A rack power strip hangs on two of these, hooked into keyholes without tools.

- Keyhole: 14.5 mm entry, slot from 6.5 mm wide, in sheet up to 1.8 mm thick.
- The strip's back is flat. Behind each hanging point sits an M4 nut, reached by a countersunk M4 screw with a 9 mm head.
- One piece may carry 330 N along the slot: the strip's 80 N weight and a 250 N push on its end.
- A plug pulled from the strip can load it with 67 N straight out of the slot.
- Indoor cabinet air.
- 8,000 a year.

The keyhole sets both diameters. A 13 mm head passes the 14.5 mm entry and overlaps the slot by about 3 mm a side. A 6.3 mm neck slides in the 6.5 mm slot. The neck is 2 mm long, which leaves 0.2 mm over the thickest sheet.

The shape is round on one axis with no undercut from the parting side, so it is turned from free-cutting steel bar and zinc plated. A plain 4.5 mm hole takes a standard screw, which saves cutting a thread on the button. The screw's head sinks into the 3 mm thick button head, so nothing catches behind the rack sheet.

The hole leaves a 0.9 mm wall in the neck. Its 15 mm² carries 330 N at about 22 MPa in shear, without counting the screw inside. A 0.5 mm chamfer on the head helps it find the entry.

CAD program (OpenSCAD, mm):

```openscad
// Mounting button.

$fn = 96;

// for keyhole slots from 6.5 wide, in sheet to 1.8
BUTTON_D = 13;
BUTTON_H = 5;
BUTTON_NECK = 6.3;
NECK_H = 2;

CHAMFER = 0.5;
HOLE_D = 4.5;
CSK_D = 9;  // 90 degree countersink

module button() {
    rotate_extrude()
        polygon([
            [HOLE_D / 2, 0],
            [BUTTON_NECK / 2, 0],
            [BUTTON_NECK / 2, NECK_H],
            [BUTTON_D / 2, NECK_H],
            [BUTTON_D / 2, BUTTON_H - CHAMFER],
            [BUTTON_D / 2 - CHAMFER, BUTTON_H],
            [CSK_D / 2, BUTTON_H],
            [HOLE_D / 2, BUTTON_H - (CSK_D - HOLE_D) / 2]
        ]);
}

button();
```
